This casing carries the motor, gears and switches of a 100 Nm valve actuator. Datum: output axis at the mounting face; z up, y rearward; mm.

- Valve, z=0: register 70×2.5; four M10 on 102, at 45°.
- Output bush: 55 outside, flange seat z=30. Wheel: 85 diameter, z=51–69.
- Worm along y at x=-52, z=60: two 35×11 bearings from y=-47 to 47, 0.5 shim, circlip; thrust 2.5 kN.
- Bushes 12×6 at x=-12 and 28, z=60; seats y=51.4, 52.
- Motor 70×94 at x=85.5, z=60; flange 81×55, seat y=49, M4 at ±35/±22.
- Gear cover, y=65: M4 at x=118.5, z=60±38.5 and x=5/-68, z=60±36.5; 4 mm dowels (x,z) (57,102), (-45,23.5).
- Deck, z=83: M4 (20,-46), (25,41), (-79,±26); dowels (-20,-46), (-76,0).
- Top cover, z=114: M4 at x=-95/-32.5/58, y=-47.5/52.5.
- Terminal box, x=-102: M4 at y=-31.5/36.5, z=32/90; wires y=2.5, z=100.
- Studs M10, y=-57: x=±20, z=44.
- IP67, greased, 2,000 yearly.

With so many seats on five sides, machining from solid would waste most of the block. At 2,000 a year a die pays, so I cast the housing in A380 with side slides and mill only seats and joints.

The outer walls are mostly 3 to 6 mm, and 2.5 mm at the thinnest under the lobe's grooves. They have draft. A plain right face on the lobe, at x=133, would stand parallel to the die's opening for 29 mm each way from z=60, so that face and its groove bottoms lean 1° each way, which brings the face out to x=133.5 there. Thick places are cored from below, which keeps the metal more even. A partition at x=43 keeps the worm's grease away from the motor, whose lobe has nine shallow grooves outside for cooling. The motor's room is still open to the gear case above and below the motor's flange, so grease off the spur gears can get in. To keep that to a little, those gears get a thin coat by brush, and their case is not packed.

The worm's 35 mm bore runs from the gear side to y=-47 in one pass, which puts both bearing seats in line. The circlip's groove is cut in the same bore, so worm thrust stays within the casting.

Ribs tie the output hub to the four M10 bosses, where 100 Nm puts about 490 N on each bolt. Those holes are blind, so grease cannot leak past the bolts. Dowel holes fix gear cover and deck, because both carry bushes that must line up with this casting.

The model, in FreeCAD:

```python
"""Housing."""

import FreeCAD as App
import Part
from FreeCAD import Vector
from math import cos, radians, sin, sqrt, tan

PITCH = {4: 0.7, 10: 1.5}


class Tapped:
    def __init__(self, size, depth, places):
        self.size, self.depth, self.places = size, depth, places


def polar(r, angle):
    return r * cos(radians(angle)), r * sin(radians(angle))


def bolt_circle(d, count, start=0):
    return [polar(d / 2, start + 360 * k / count) for k in range(count)]


def corners(x, y):
    return [(x, y), (-x, y), (-x, -y), (x, -y)]


def mirrored(half):
    """A whole outline from its upper half."""
    return half + [(x, -y) for x, y in reversed(half)]


def offset(face, distance):
    return face * App.Placement(Vector(0, 0, distance), App.Rotation())


def turn(axis, angle):
    return App.Placement(Vector(0, 0, 0), App.Rotation(axis, angle))


X_AXIS, Z_AXIS = Vector(1, 0, 0), Vector(0, 0, 1)
F10_HOLES = bolt_circle(102, 4, 45)
F10_REGISTER = 70
LEFT, RIGHT, FRONT, REAR, PAD_H, RIM, SHAFT_H = -102, 65, -57, 60, 10, 114, 60
WALL, DRAFT, LUG = 3.5, 0.6, 4
RIM_FRONT, FLOOR, SUMP = FRONT + 2, PAD_H + WALL, 4.5
PAD = (67.5, 55)
LOBE = [(133, 29), (121, 44), (83, SHAFT_H - PAD_H)]
LOBE_PARTING = 133.5  # the lobe's right face comes out to here at z=60, which gives it 1 degree of draft each way
COVER_SCREWS = Tapped(4, 10.5, [(x, y) for y in (-47.5, 52.5) for x in (-95, -32.5, 58)])
BASE_HOLES = Tapped(10, 20.5, F10_HOLES)
STUDS = Tapped(10, 13, [(-20, 44), (20, 44)])
GROOVES, GROOVE_W, GROOVE_DEPTH = [-47 + 11 * k for k in range(9)], 6.5, 3  # between the cooling ribs
GEAR_WALL, GEAR_FLOOR, GEAR_FACE, MOTOR_SEAT, PARTITION = 46, 52, 65, 49, 43
GEAR_CASE = mirrored(LOBE + [(RIGHT, LOBE[-1][1]), (43, 42), (-71, 42), (-87, 28)])
GEAR_SCREWS = Tapped(4, 10, mirrored([(118.5, 38.5), (5, 36.5), (-68, 36.5)]))
GEAR_DOWELS = [(57, -42), (-45, 36.5)]
DOWEL_D = 4
DOWEL_DEPTH = 6
HUB_TOP = 30
HUB_BORE = 55
RECESS = 4
DECK_Z = 83
DECK_SCREWS = Tapped(4, 10, [(20, -46), (25, 41), (-79, 26), (-79, -26)])
DECK_DOWELS = [(-20, -46), (-76, 0)]
LEAD_WAY = (42, 56, -21, -7)  # window for the motor's leads
MODULE = 1
MOTOR_TEETH = 47
FIRST_TEETH = 68
PINION_TEETH = 25
WHEEL_TEETH = 55
WORM_MODULE = 2
WORM_TEETH = 40
WORM_D = 24
WORM_X = -(WORM_D + WORM_MODULE * WORM_TEETH) / 2
LAY_X = WORM_X + MODULE * (PINION_TEETH + WHEEL_TEETH) / 2
HAND_X = LAY_X + MODULE * (PINION_TEETH + WHEEL_TEETH) / 2
MOTOR_X = HAND_X + MODULE * (MOTOR_TEETH + FIRST_TEETH) / 2
BEARING_D = 35
BEARING_W = 11
WORM_SHOULDER = 36
SHIM_T = 0.5  # picked to leave the two angular-contact bearings, face to face, 0.05 to 0.1 of end play
CLIP_GROOVE = (37, WORM_SHOULDER + BEARING_W + SHIM_T, 1.6)  # DIN 472: diameter, start, width
MOTOR_HOLES = corners(35, 22)
MOTOR_SCREWS = Tapped(4, 10, [(MOTOR_X + x, y) for x, y in MOTOR_HOLES])
GEAR_BUSH_D, GEAR_BUSH_FLANGE_D = 12, 16
LAY_SINK = 0.6  # the first wheel passes over the layshaft's bush
BOX_H = 112
BOX_SCREWS = Tapped(4, 10.5, [(x, y) for y in (24, -34) for x in (-34, 34)])
WIRE_HOLE, WIRE_HOLE_D = (0, 34), 14
REAR_SIDE = App.Placement(Vector(0, 0, SHAFT_H), App.Rotation(X_AXIS, -90))
FRONT_SIDE = App.Placement(Vector(0, FRONT, 0), App.Rotation(X_AXIS, 90))
LEFT_SIDE = App.Placement(Vector(LEFT, (RIM_FRONT + REAR) / 2, PAD_H + BOX_H / 2),
                          App.Rotation(Z_AXIS, -90) * App.Rotation(X_AXIS, 90))
UNDERSIDE = turn(X_AXIS, 180)


def level(z):
    return App.Placement(Vector(0, 0, z), App.Rotation())


def drill(part, face, places, d, depth):
    axis = face.Rotation.multVec(Z_AXIS)
    return part.cut([Part.makeCylinder(d / 2, depth, face.multVec(Vector(x, y, -depth)), axis) for x, y in places])


def tap(part, face, holes):
    pitch = PITCH[holes.size]
    part = drill(part, face, holes.places, holes.size, holes.depth)
    return drill(part, face, holes.places, round(holes.size - pitch, 1), holes.depth + 2 * pitch)


def bends(points):
    """Each corner of a counterclockwise polygon, the step to 1 mm inside both its sides, and whether it is convex."""
    points = [Vector(x, y, 0) for x, y in points]
    result = []
    for before, at, after in zip(points[-1:] + points[:-1], points, points[1:] + points[:1]):
        a, b = (at - before).normalize(), (after - at).normalize()
        bend = a.x * b.y - a.y * b.x
        result.append((at, (b - a) * (1 / bend), bend > 0))
    return result


def rounded(points, r, hollow=None):
    """A counterclockwise outline as the circles it runs round: (centre, radius), negative in hollow corners."""
    circles = []
    for corner, step, convex in bends(points):
        size = r if convex else -(hollow or r)
        circles.append((corner + step * size, size))
    return circles


def panel(x0, x1, y0, y1, r):
    return rounded([(x0, y0), (x1, y0), (x1, y1), (x0, y1)], r)


def wire(outline, inset=0, z=0):
    """Draws arcs round an outline's circles and their common tangents."""
    circles = [(centre + Vector(0, 0, z), r - inset) for centre, r in outline]
    joints = []
    for (a, r), (b, s) in zip(circles, circles[1:] + circles[:1]):
        step = b - a
        square = step.Length ** 2
        run = square - (r - s) ** 2
        run = sqrt(run) if run > 1e-6 else 0  # 0 where the arcs touch
        normal = (step * (r - s) + Vector(step.y, -step.x, 0) * run) * (1 / square)
        joints.append((normal, a + normal * r, b + normal * s, run))
    edges = []
    for (centre, r), last, following in zip(circles, joints[-1:] + joints[:-1], joints):
        middle = centre + (last[0] + following[0]).normalize() * r
        edges.append(Part.Arc(last[2], middle, following[1]).toShape())
        if following[3]:
            edges.append(Part.LineSegment(following[1], following[2]).toShape())
    return Part.Wire(edges)


def polygon(points):
    return Part.makePolygon([Vector(x, y, 0) for x, y in points + points[:1]])


def prism(profile, face, height):
    solid = Part.Face(profile).extrude(Vector(0, 0, height))
    solid.Placement = face
    return solid


def drafted(outline, face, height, draft=DRAFT):
    """Extrudes an outline from a face; it narrows on its way by the draft."""
    inset = abs(height) * tan(radians(draft))
    solid = Part.makeLoft([wire(outline), wire(outline, inset, height)], True, True)
    solid.Placement = face
    return solid


def bosses(face, places, r, height, draft=2, seam=0):
    """Round bosses with the radius r at their top; the seam is best turned to where a neighbour hides it."""
    result = []
    for x, y in places:
        cone = Part.makeCone(r + height * tan(radians(draft)), r, height)
        cone.Placement = face * App.Placement(Vector(x, y, 0), App.Rotation(Z_AXIS, seam))
        result.append(cone)
    return result


def lugged(points, places, reach=LUG, r=2):
    """An outline that gives way to a lug round each screw."""
    circles = []
    lugs = [Vector(x, y, 0) for x, y in places]
    for corner, p, q in zip(rounded(points, r), points, points[1:] + points[:1]):
        start = Vector(p[0], p[1], 0)
        along = Vector(q[0], q[1], 0) - start
        length = along.Length
        along.normalize()
        inward = Vector(-along.y, along.x, 0)
        if all((lug - start).Length > reach for lug in lugs):
            circles.append(corner)
        met = []
        for lug in lugs:
            s, h = (lug - start).dot(along), (lug - start).dot(inward)
            if abs(h) >= reach:
                continue
            half, span = sqrt(reach ** 2 - h ** 2), sqrt((reach + r) ** 2 - (h - r) ** 2)
            for side in (-1, 1):
                if 0 < s + side * half < length:
                    fillet = (start + along * (s + side * span) + inward * r, r)
                    met.append((s + side * half, [fillet, (lug, -reach)] if side < 0 else [fillet]))
        for _, arcs in sorted(met, key=lambda item: item[0]):
            circles += arcs
    return circles


def rim_opening(inset=3, reach=LUG, r=1.5):
    """The opening inside the rim, which gives way to the top cover's six screws."""
    x0, x1, y0, y1 = LEFT + inset, RIGHT - inset, RIM_FRONT + inset, REAR - inset
    places = COVER_SCREWS.places
    (left, front), middle, (right, rear) = places[0], places[1][0], places[-1]
    side = [(x0, True), (left + reach, True), (left + reach, False),
            (middle - reach, False), (middle - reach, True), (middle + reach, True), (middle + reach, False),
            (right - reach, False), (right - reach, True), (x1, True)]
    points = [(x, front + reach if notch else y0) for x, notch in side]
    points += [(x, rear - reach if notch else y1) for x, notch in reversed(side)]
    return rounded(points, r, reach - 0.5)


def gear_case(inset):
    """The outline of gear case and motor lobe, drawn in."""
    inner = [corner + step * inset for corner, step, _ in bends(GEAR_CASE)]
    return [(p.x, p.y) for p in inner]


def gear_opening():
    return lugged(gear_case(5), GEAR_SCREWS.places + GEAR_DOWELS)


def motor_flange(room=0):
    x, y = 81 / 2 + room, 55 / 2 + room
    return panel(MOTOR_X - x, MOTOR_X + x, -y, y, 5.5 + room)


def housing_outside():
    top = SHAFT_H + LOBE[-1][1]
    crown = [(Vector(LOBE_PARTING - 20, 0, 0), 20)]  # closes the lobe's outline on the right
    body = prism(wire(rounded(mirrored(LOBE + [(LEFT - 10, LOBE[-1][1])]), 2) + crown), offset(REAR_SIDE, FRONT), REAR - FRONT)
    body = body.fuse(drafted(panel(LEFT - 2, RIGHT, RIM_FRONT, REAR, 1), level(top), RIM - top))
    body = body.cut(Part.makeBox(50, 200, 200, Vector(LEFT - 50, -100, -10)))
    body = body.fuse(drafted(panel(-PAD[0], PAD[0], -PAD[1], PAD[1], 3), level(PAD_H), -PAD_H, 1.5))
    body = body.fuse(drafted(rounded(GEAR_CASE, 2) + crown, offset(REAR_SIDE, REAR), GEAR_FACE - REAR, 2)).removeSplitter()
    core = prism(polygon(gear_case(GROOVE_DEPTH) + [(LOBE_PARTING - GROOVE_DEPTH, 0)]), offset(REAR_SIDE, -60), 120)
    section = mirrored([(-60, GROOVE_W / 2), (0, GROOVE_W / 2 - 1), (60, GROOVE_W / 2)])
    grooves = []
    for y in GROOVES:
        points = [Vector(70, y + across, SHAFT_H + z) for z, across in section]
        groove = Part.Face(Part.makePolygon(points + points[:1])).extrude(Vector(70, 0, 0))
        grooves.append(groove.cut(core))
    return body.cut(grooves).removeSplitter()


def housing_rear_room():
    # Gear case, motor room and the recess beyond the worm's front bearing
    x, seat, end = PARTITION + 4.5, -WORM_SHOULDER - BEARING_W + 0.5, FRONT + WALL
    ribs = [(127.7, 18.5), (116.5, 18.5), (116.5, 25.5), (128.5, 25.5), (121.5, 34.3), (114.3, 34.3), (114.3, 39.5), (83, 44.5)]
    below = [(68, 44.5), (66, 36), (x, 36), (x, 26), (54.5, 26), (54.5, 18), (x, 18)]
    above = [(66, 44.5), (62, 38.7), (53, 36.7), (x, 26), (54.5, 26), (54.5, 18), (x, 18)]
    motor_room = rounded(ribs + below + [(u, -v) for u, v in reversed(ribs + above)], 2)
    room = drafted(gear_opening(), offset(REAR_SIDE, GEAR_FACE), GEAR_FLOOR - GEAR_FACE, 1)
    room = room.fuse(drafted(motor_room, offset(REAR_SIDE, GEAR_FLOOR), end - GEAR_FLOOR))
    room = room.fuse(drafted(motor_flange(1), offset(REAR_SIDE, GEAR_FLOOR), MOTOR_SEAT - GEAR_FLOOR, 3))
    # round, with two flats that widen the bearing's shoulder
    seat_core = bosses(offset(REAR_SIDE, end), [(WORM_X, 0)], (BEARING_D - 1.8) / 2, seat - end, -1.5, 90)[0]
    flats = drafted(panel(WORM_X - 20, WORM_X + 20, -14.5, 14.5, 1), offset(REAR_SIDE, seat), end - seat, 1.5)
    return room.fuse(seat_core.common(flats)).removeSplitter()


def housing_top_room():
    # Switch room and grease chamber
    floor, ledge, block = level(SUMP), DECK_Z - 1 - SUMP, BEARING_D / 2 + 3.1
    across = offset(REAR_SIDE, -70)
    room = drafted(rim_opening(), level(RIM), FLOOR - RIM)
    room = room.fuse(drafted(panel(WALL - PAD[0], PAD[0], SUMP - PAD[1], PAD[1], 3), level(FLOOR), SUMP - FLOOR, 2))
    standing = [drafted(panel(-120, -82, -70, 70, 3), floor, ledge)]
    # the back of the gear case
    back_wall = drafted(panel(-100, 80, GEAR_WALL - 0.5, 70, 3), floor, RIM)
    outline = rounded([(-87, 60), (-86, -27), (-70, -40.5), (43, -40.5), (80, -53), (80, 60)], 2)
    standing.append(back_wall.common(prism(wire(outline), across, 140)))
    outline = rounded([(PARTITION, 0), (80, 0), (80, 101.5), (53, 99.5), (PARTITION + 1, 84)], 2)
    standing.append(prism(wire(outline), offset(turn(X_AXIS, 90), -70), 140))
    # bearing blocks
    outline = rounded([(WORM_X - block - 1, 80), (WORM_X - block, -block), (WORM_X + block, -block), (WORM_X + block + 1, 80)], block)
    for y0, y1 in ((-70, 1 - WORM_SHOULDER), (WORM_SHOULDER - 1, 70)):
        standing.append(drafted(panel(-100, 0, y0, y1, 3), floor, RIM).common(prism(wire(outline), across, 140)))
    for x, y in DECK_SCREWS.places + DECK_DOWELS:  # ribs to the nearest wall
        rib = panel(x - LUG - 15 * (x < -70), x + LUG, y - LUG - 15 * (y < -35), y + LUG + 15 * (y > 35), LUG - 0.5)
        standing.append(drafted(rib, level(DECK_Z), SUMP - DECK_Z, -DRAFT))
    for u, v in BOX_SCREWS.places[:2]:
        at = LEFT_SIDE.multVec(Vector(u, v, 0))
        standing.append(drafted(panel(-120, LEFT + 15, at.y - LUG, at.y + LUG, 3), level(at.z + LUG), -20, -2))
    for x, z in STUDS.places:
        for back, above in ((-41.5, 9), (-36.5, 6.3)):  # the lower step passes under the worm wheel
            standing.append(drafted(panel(x - 9.5 - 5 * (x < 0), x + 9.5, -70, back, 1.5), floor, z + above - SUMP))
    standing += bosses(floor, [(0, 0)], HUB_BORE / 2 + 4, HUB_TOP - SUMP, seam=45)
    standing += bosses(floor, [(0, 0)], F10_REGISTER / 2 + WALL, RECESS, seam=45)
    for angle in (45, 135):  # ribs from the hub to the bolts' bosses
        standing.append(drafted(panel(-50, 50, -2.5, 2.5, 1), floor * turn(Z_AXIS, angle), 15, 2))
    for x, y in F10_HOLES:
        standing += bosses(floor, [(x, y)], 9.7, BASE_HOLES.depth + 8.5 - SUMP, seam=0 if x > 0 else 180)
    standing.append(drafted(panel(25, 60, 37, 60, 1), floor, 22))
    for solid in standing:
        room = room.cut(solid)
    return room.fuse(drafted(panel(*LEAD_WAY, 3), level(105), -20, 2)).removeSplitter()


def housing_left_room():
    # Cores out the wall behind the terminal box, inside the land of its gasket
    room = drafted(panel(-52, 52, -50.5, 12.5, 5), LEFT_SIDE, -16, 2)
    for u0, u1 in ((-52, -48.5), (48.5, 52)):
        room = room.fuse(drafted(panel(u0, u1, 0, 32, 1.5), LEFT_SIDE, -7, 2))
    return room.cut(bosses(offset(LEFT_SIDE, -16), BOX_SCREWS.places[2:], 5.8, 16)).removeSplitter()


def housing_under_room():
    # Cores out all that stands on the floor
    under = level(0)
    pockets = [(PARTITION + WALL, PAD[0] - WALL, -52, 52, 21.5), (-80, PAD[0] - WALL, 49.5, 56.5, 30),
               (WORM_X - 18, WORM_X + 18, -52, -38, 49), (WORM_X - 18, WORM_X + 18, 38, 52, 49), (-40, -28, -52, -40.5, 47.5), (24, 50, 40, 52, 21.5),
               *[(x - 6 - 5 * (x < 0), x + 6, -52, -40.5, z - 9) for x, z in STUDS.places]]
    cores = [drafted(panel(*sides, 2), under, height, 1) for *sides, height in pockets]
    room = cores[0]
    for core in cores[1:]:
        room = room.fuse(core)
    room = room.removeSplitter()
    room = room.cut(bosses(under, F10_HOLES, 9, 50, -1))
    room = room.cut(Part.makeCylinder((BEARING_D + 6) / 2, 120, Vector(WORM_X, -60, SHAFT_H), Vector(0, 1, 0)))
    back = Part.Face(polygon(gear_case(1.5)))
    back.Placement = offset(REAR_SIDE, 48.5) * turn(X_AXIS, 1)
    return room.cut(back.extrude(Vector(0, 20, 0))).removeSplitter()


part = housing_outside()
for room in (housing_top_room, housing_rear_room, housing_left_room, housing_under_room):
    part = part.cut(room())
part = drill(part, UNDERSIDE, [(0, 0)], F10_REGISTER, RECESS)
part = drill(part, UNDERSIDE, [(0, 0)], HUB_BORE, HUB_TOP)
part = tap(part, UNDERSIDE, BASE_HOLES)
part = tap(part, level(RIM), COVER_SCREWS)
part = tap(part, level(DECK_Z), DECK_SCREWS)
part = drill(part, level(DECK_Z), DECK_DOWELS, DOWEL_D, DOWEL_DEPTH)
part = tap(part, offset(REAR_SIDE, GEAR_FACE), GEAR_SCREWS)
part = drill(part, offset(REAR_SIDE, GEAR_FACE), GEAR_DOWELS, DOWEL_D, DOWEL_DEPTH)
part = tap(part, offset(REAR_SIDE, MOTOR_SEAT), MOTOR_SCREWS)
floor = offset(REAR_SIDE, GEAR_FLOOR)
part = drill(part, floor, [(LAY_X, 0), (HAND_X, 0)], GEAR_BUSH_D, 9)
part = drill(part, floor, [(LAY_X, 0)], GEAR_BUSH_FLANGE_D + 1, LAY_SINK)
part = drill(part, floor, [(WORM_X, 0)], BEARING_D, GEAR_FLOOR + WORM_SHOULDER + BEARING_W)
part = drill(part, offset(REAR_SIDE, CLIP_GROOVE[1] + CLIP_GROOVE[2]), [(WORM_X, 0)], CLIP_GROOVE[0], CLIP_GROOVE[2])
part = tap(part, FRONT_SIDE, STUDS)
part = tap(part, LEFT_SIDE, BOX_SCREWS)
part = drill(part, LEFT_SIDE, [WIRE_HOLE], WIRE_HOLE_D + 1, 6)

result = part.removeSplitter()
Part.show(result)
```
